- Limits a balance bike's steering to 28° each way. One sits at each end of the fixed head tube; 40,000 a year.
- Datum: the steering axis.
- Head tube: 14 mm outside, 10 mm bore. Its end has two tenons, one ahead and one behind, each 6 mm wide and 2 mm high. They must keep the plate from turning.
- A bush flange, 15 mm across, lies on the tenons and closes the joint.
- Two 4 mm steel pins, 10.5 mm left and right of the axis when steering straight, swing with the fork. Both must stop together.
- Load: 14 N·m shared by two plates, so 7 N·m each, or 333 N per pin.
- Room: 10 mm ahead and behind, 16.15 mm to each side. The sides are the walls of a recess, 32.3 mm long and 2 mm deep, in the end of a plastic finger guard round the tube. The plate shuts the guard in and keeps it from turning.
- Damp air, no upkeep.

Seven newton-metres on small tenons calls for steel. The tenon flanks touch over 2.2 × 2 mm at a mean radius of 5.2 mm: 7,000 / 10.4 = 673 N, or about 150 MPa, against 355 for S355. The plate is 2 mm thick, equal to the tenons' height, so the flange shuts it in.

Two curved slots, 4.4 mm wide, give each pin 0.2 mm a side. Their ends are placed so that the pins touch at 28°, with the play counted in.

The key hole is 6.1 mm wide for the 6 mm tenons. Slots and key hole are punched in one stroke, which fixes the angle between them; the outline follows at a second station.

At 19 × 32 mm, every web is at least 2.4 mm, more than the sheet's thickness, as punching wants. Zinc plating guards against damp.

The part in FreeCAD (millimetres):

```python
"""Stop plate."""

from math import cos, degrees, radians, sin

import FreeCAD as App
import Part
from FreeCAD import Vector

TUBE_D = 14
BUSH_D = 10
LOCK = 28  # each way
PIN_D = 4
PIN_Y = 10.5
PIN_PLAY = 0.2
STOP_W, STOP_L, STOP_T, STOP_R = 19, 32, 2, 2  # a slotted plate on each end of the tube stops both pins
TENON_W, TENON_PLAY, TENON_R = 6, 0.1, 0.8  # the tube's ends key the stop plates


def pin_slots():
    """The pins meet their ends at full lock."""
    swing = radians(LOCK - degrees(PIN_PLAY / PIN_Y))
    r_end = PIN_D / 2 + PIN_PLAY
    r_in = PIN_Y - r_end
    r_out = PIN_Y + r_end
    x, y = sin(swing), cos(swing)
    end_x, end_y = PIN_Y * x + r_end * y, PIN_Y * y - r_end * x
    out_right, out_left = Vector(r_out * x, r_out * y, 0), Vector(-r_out * x, r_out * y, 0)
    in_right, in_left = Vector(r_in * x, r_in * y, 0), Vector(-r_in * x, r_in * y, 0)
    arcs = [
        Part.Arc(out_right, Vector(0, r_out, 0), out_left),
        Part.Arc(out_left, Vector(-end_x, end_y, 0), in_left),
        Part.Arc(in_left, Vector(0, r_in, 0), in_right),
        Part.Arc(in_right, Vector(end_x, end_y, 0), out_right),
    ]
    outline = Part.Wire([arc.toShape() for arc in arcs])
    slot = Part.Face(outline).extrude(Vector(0, 0, STOP_T))
    return slot.fuse(slot.mirror(Vector(0, 0, 0), Vector(0, 1, 0)))


def rounded_block(width, length, radius):
    """A centred block, STOP_T thick, with its upright edges rounded."""
    block = Part.makeBox(width, length, STOP_T, Vector(-width / 2, -length / 2, 0))
    upright = [edge for edge in block.Edges if edge.BoundBox.ZLength > STOP_T / 2]
    return block.makeFillet(radius, upright)


tenon = rounded_block(TUBE_D + 2 * TENON_PLAY, TENON_W + TENON_PLAY, TENON_R)

plate = rounded_block(STOP_W, STOP_L, STOP_R)
plate = plate.cut(Part.makeCylinder(BUSH_D / 2 + TENON_PLAY, STOP_T))
plate = plate.cut(tenon)
plate = plate.cut(pin_slots())

result = plate
Part.show(result)
```
